We need the top cross-piece of a hand-carried frame rack. It sets the distance between two side walls and carries two folding handles. Datum: centre of its underside, x fore and aft, y across, z up.

- Walls: inner faces at y ±99, each with a keyway 2.1 high from z 0, 2.4 deep, taking a key up to 109 wide. M4 screws come through at x ±29, z 6 and reach 8.5 in.
- Handles: 8 thick, legs at x ±39 to ±49, on 3 mm pins 24 long at y ±19, z 7.5. They fold outward, reaching 59 from the pins, and must lie below z 12, where the next rack stands. Fingers pass around the middle when they are raised.
- Cover: sheet against the underside, M3 screws at x ±33, y ±48, reaching 6.5 in.

One leg may take 95 N. It is washed at 50 °C. 600 a year.

The distance between walls and the pivots belong in one piece, so I mill it from 6061-T6 plate and anodise it. It is a tray 108 mm wide and 12 mm high. The 2 mm floor runs on 2 mm past the shoulders at both ends as the keys.

Each handle leg swings in a 12 mm lane between a 4 mm rim and an 18 mm wide block, so its pin is held on both sides. With 95 N on a leg the pin sees at most 95 × 12/4 = 285 N·mm, about 108 MPa. The pin holes run right through the blocks, so a pin can be driven out.

Four bosses, 16 mm long, take M4 threads 10 mm deep. The cover's threads go up into the two blocks. The blocks end at y ±56, which leaves the floor free for the folded grips, and have 2 mm chamfers where fingers pass.

The part in CadQuery (millimetres):

```python
"""Bridge."""

import cadquery as cq

WIDTH = 222
EDGE = 0.5  # chamfer on the edges that a hand meets
PITCH = {3: 0.5, 4: 0.7}
PRESS = 0.02  # dowel holes are reamed this much under size
PLATE_T = 12
INSIDE = WIDTH / 2 - PLATE_T
BRIDGE_W = 108
BRIDGE_T = 12
RIM_W = 4
FLOOR_T = 2
KEY_L = 2  # the floor runs on into a keyway in each plate and sets it level
BLOCK_PITCH, BLOCK_W, BLOCK_L, BLOCK_CHAMFER, BOSS_L = 58, 18, 112, 2, 16
BRIDGE_THREAD = 10
PIVOT_Y, PIVOT_Z = 19, 7.5
PIVOT_D = 3
PIVOT_DEPTH = (BRIDGE_W - BLOCK_PITCH + BLOCK_W) / 2  # through the block, so that a dowel can be driven out
COVER_SCREWS = [(s * 33, t * 48) for s in (-1, 1) for t in (-1, 1)]
PAN_THREAD = 7.5


def drill_depth(size, thread):
    return thread + 3 * PITCH[size]


def tapped_holes(part, plane, points, size, thread):
    """Cut blind tapped holes into the part, down from the plane."""
    return (
        part.copyWorkplane(cq.Workplane(plane))
        .pushPoints(points)
        .hole(size, thread)
        .pushPoints(points)
        .hole(size - PITCH[size], drill_depth(size, thread))
    )


bridge = (
    cq.Workplane("XY")
    .box(BRIDGE_W, 2 * (INSIDE + KEY_L), FLOOR_T, centered=(True, True, False))
    .rarray(BRIDGE_W - RIM_W, 1, 2, 1)
    .rect(RIM_W, 2 * INSIDE)
    .extrude(BRIDGE_T)
    .rarray(BLOCK_PITCH, 1, 2, 1)
    .rect(BLOCK_W, BLOCK_L)
    .extrude(BRIDGE_T)
    .rarray(BLOCK_PITCH, 2 * INSIDE - BOSS_L, 2, 2)
    .rect(BLOCK_W, BOSS_L)
    .extrude(BRIDGE_T)
    .faces(">Z")
    .edges()
    .chamfer(EDGE)
)

# Wider chamfers where the fingers pass: between the blocks, and at their ends
gap = (BLOCK_PITCH - BLOCK_W) / 2
bridge = bridge.cut(
    cq.Workplane("XZ")
    .polyline([
        (-gap - BLOCK_CHAMFER, BRIDGE_T),
        (gap + BLOCK_CHAMFER, BRIDGE_T),
        (gap, BRIDGE_T - BLOCK_CHAMFER),
        (-gap, BRIDGE_T - BLOCK_CHAMFER),
    ])
    .close()
    .extrude(BLOCK_L / 2, both=True)
)
for s in (-1, 1):
    bridge = bridge.cut(
        cq.Workplane("YZ")
        .polyline([
            (s * BLOCK_L / 2, BRIDGE_T),
            (s * (BLOCK_L / 2 - BLOCK_CHAMFER), BRIDGE_T),
            (s * BLOCK_L / 2, BRIDGE_T - BLOCK_CHAMFER),
        ])
        .close()
        .extrude((BLOCK_PITCH + BLOCK_W) / 2, both=True)
    )

for s in (-1, 1):
    end = cq.Plane(origin=(0, s * INSIDE, BRIDGE_T / 2), xDir=(1, 0, 0), normal=(0, s, 0))
    bridge = tapped_holes(bridge, end, [(-BLOCK_PITCH / 2, 0), (BLOCK_PITCH / 2, 0)], 4, BRIDGE_THREAD)
    side = cq.Plane(origin=(s * BRIDGE_W / 2, 0, PIVOT_Z), xDir=(0, 1, 0), normal=(s, 0, 0))
    bridge = (
        bridge.copyWorkplane(cq.Workplane(side))
        .pushPoints([(-PIVOT_Y, 0), (PIVOT_Y, 0)])
        .hole(PIVOT_D - PRESS, PIVOT_DEPTH)
    )

underside = cq.Plane(origin=(0, 0, 0), xDir=(1, 0, 0), normal=(0, 0, -1))
bridge = tapped_holes(bridge, underside, COVER_SCREWS, 3, PAN_THREAD)

result = bridge
```
